This housing encloses the motor under a turning dish platter and keeps spills away from it.

Datum: spindle axis, deck underside z = 0, y to the back. The deck's front edge is at y = -24. Behind it a drained floor lies at z = 13, and the housing must carry that floor on to the front. The 112 mm platter turns above, its lower edge at z = 15.

A bearing hub comes from below: body 31.9 mm across, flange 76 mm across with its upper face at z = -8. Four M4 screws at x = ±28, y = ±12 run through hub and housing into the deck. Liquid must not creep under the deck to those screws or the bore.

The motor hangs to z = -72, within 28 mm of the axis. Its lead arrives from behind at z = -52 with a plug 13.7 mm across corners. Stay within 60 mm of the axis and above z = -80. The hanging unit weighs under 1 kg. Make 150 a year.

The brief describes a round cup, open below, whose front must rise past the deck's edge. ABS turns and mills cleanly and takes wiping with water-based disinfectant. The round form is turned, then the step for the deck is milled.

The outside is 106 mm, just inside the platter's edge, with a 6 mm wall. The wall ends at z = -73 and hides the motor, and the open bottom lets its heat out.

The roof is 8 mm thick, as the hub's flange height requires, and the screws clamp it between hub and deck. It has a 32 mm bore for the hub.

Forward of y = -25.5 the housing stands 13 mm higher, flush with the drained floor and 2 mm under the platter. That leaves a 1.5 mm joint to the deck for sealant.

An oblong groove, 2 mm wide and 1.15 deep, runs outside all four screws. A 1.5 mm O-ring in it is squeezed by 0.35 mm. A 16 mm hole at the back passes the plug.

The part in CadQuery (millimetres):

```python
"""Turntable housing. Origin under the deck. Its front rises before the deck's edge, up to the floor of the recess."""

import cadquery as cq

CLEAR = {2: 2.4, 3: 3.4, 4: 4.5, 5: 5.5, 10: 10.5}
LEAD_IN = 0.5
BODY_GROMMET_Z = 38
DECK_TOP = 116
DECK_T = 26
DECK_FRONT = -24
RECESS_DEPTH = 13
SEAL_JOINT = 1.5
HOUSING_D, HOUSING_LOW = 106, 17
HOUSING_WALL = 6
HOUSING_ROOF = 8
HUB_D = 32
HUB_SCREWS = (56, 24)
SEAT_GROOVE = (2, 1.15)
SEAT_TRACK = (72, 41, 8.5)
TABLE_LEAD_HOLE = 16


def seat_track(out):
    """The line of the O-ring that keeps spills from the housing's bore and screws."""
    length, width, r = SEAT_TRACK
    return (
        cq.Workplane("XY")
        .rect(length + 2 * out, width + 2 * out)
        .extrude(-SEAT_GROOVE[1])
        .edges("|Z")
        .fillet(r + out)
    )


r, low, top = HOUSING_D / 2, HOUSING_LOW - DECK_TOP + DECK_T, DECK_T - RECESS_DEPTH

housing = (
    cq.Workplane("XZ")
    .moveTo(r - HOUSING_WALL, low)
    .lineTo(r - 2, low)
    .tangentArcPoint((2, 2))
    .lineTo(r, top)
    .lineTo(HUB_D / 2, top)
    .lineTo(HUB_D / 2, LEAD_IN - HOUSING_ROOF)
    .lineTo(HUB_D / 2 + LEAD_IN, -HOUSING_ROOF)
    .lineTo(r - HOUSING_WALL, -HOUSING_ROOF)
    .close()
    .revolve(360, (0, 0), (0, 1))
)

deck = cq.Workplane("XY", origin=(0, DECK_FRONT - SEAL_JOINT, 0)).box(
    2 * HOUSING_D, HOUSING_D, DECK_T, centered=(True, False, False)
)
hub_screws = cq.Workplane("XY").rarray(*HUB_SCREWS, 2, 2).circle(CLEAR[4] / 2).extrude(-HOUSING_ROOF)
seat_groove = seat_track(SEAT_GROOVE[0] / 2).cut(seat_track(-SEAT_GROOVE[0] / 2))
lead_hole = (
    cq.Workplane("XZ", origin=(0, r, BODY_GROMMET_Z - DECK_TOP + DECK_T))
    .circle(TABLE_LEAD_HOLE / 2)
    .extrude(2 * HOUSING_WALL)
)

result = housing.cut(deck).cut(hub_screws).cut(seat_groove).cut(lead_hole)
```
